The front idler of a rubber track sits in a fork that slides fore and aft inside the track frame. Four of these pieces in each frame, a pair at each of two stations, keep the fork straight.

Heights are from the floor, widths from the track's middle plane.

- Fork arms: 10 mm thick, from 46 to 56 out on each side, 144 to 194 high. They slide up to 46 mm.
- The fork's cross plate, 92 wide and 132 to 202 high, has to pass between the front pair at assembly.
- Frame: side walls' inner faces at 64 out, roof underside at 209. One roof corner is bent with a 14 mm inside radius.
- With the machine balanced on its idlers, the fork pushes up with 5.4 kN on each front piece and down with 2.4 kN on each rear one.
- Gritty mud, no regular greasing.
- 480 a year, for left and right sides.

The guide has to hold an arm from above, from below and from outside, yet leave the middle of the frame open. A C-shaped plate does that. It is laser-cut from 12 mm S355 and welded to the frame's wall and roof. Turned over, the same piece serves the opposite side.

The notch is 51.4 mm high and 10 mm deep, which leaves 0.7 mm round the arm for grit and weld distortion. The lips end 46.7 mm from the middle, so the 92 mm cross plate passes with the same 0.7 mm a side.

The upper lip is 14.3 mm high at its tip and lies right under the roof. The rounded corner leaves 12.2 mm at its root, where 5.4 kN at mid-lip gives 5,400 × 5 / 296 mm³ = 91 MPa. Behind the notch 7.3 mm of plate remains against the wall. The weld to the wall ends where the top corner turns away, so without the roof this neck would carry the whole push, 8.65 mm off its middle: 5,400 × 8.65 / 107 mm³ + 5,400 / 88 mm² = 498 MPa, above the 355 MPa at which S355 yields. The upper lip must therefore be welded to the roof as well, with a 4 mm bead round its tip, which stays 3 mm above the passing cross plate. The outer top corner has a 15 mm radius, to clear the roof's bend.

The model, in build123d:

```python
"""Fork guide."""

import math
from build123d import *

WEB = 6
PLATE = 10
HEAVY = 12
FRAME_HALF = 70
FRAME_Z = (76, 215)
FRAME_BEND = 14
FORK_HALF = 46
FORK_Z = (144, 194)
GUIDE_LOW = 122
GUIDE_PLAY = 0.7


def contour(*marks):
    """The face inside a line drawn anticlockwise round marks (x, y, radius): no radius is a corner, a negative one a hollow."""
    marks = [(Vector(m[0], m[1]), m[2] if len(m) > 2 else 0) for m in marks]
    runs = []
    for (a, ra), (b, rb) in zip(marks, marks[1:] + marks[:1]):
        way = (b - a).normalized().rotate(Axis.Z, math.degrees(math.asin((ra - rb) / (b - a).length)))
        out = Vector(way.Y, -way.X)
        runs.append((a + out * ra, b + out * rb, way, rb))
    with BuildSketch() as sketch:
        with BuildLine():
            for (start, end, way, radius), following in zip(runs, runs[1:] + runs[:1]):
                Line(start, end)
                if radius:
                    TangentArc(end, following[0], tangent=way)
        make_face()
    return sketch.sketch


def span(x0, x1, y0, y1, radius=0, mode=Mode.ADD):
    with Locations(((x0 + x1) / 2, (y0 + y1) / 2)):
        if radius:
            RectangleRounded(abs(x1 - x0), abs(y1 - y0), radius, mode=mode)
        else:
            Rectangle(abs(x1 - x0), abs(y1 - y0), mode=mode)


half, top, edge, corner = FRAME_HALF - WEB, FRAME_Z[1] - WEB, FORK_HALF + GUIDE_PLAY, FRAME_BEND + 1
with BuildPart() as guide:
    with BuildSketch():
        add(contour((edge, GUIDE_LOW), (half, GUIDE_LOW), (half - corner, top - corner, corner), (edge, top)))
        span(0, FORK_HALF + PLATE + GUIDE_PLAY, FORK_Z[0] - GUIDE_PLAY, FORK_Z[1] + GUIDE_PLAY, mode=Mode.SUBTRACT)
    extrude(amount=HEAVY)

result = guide.part
```
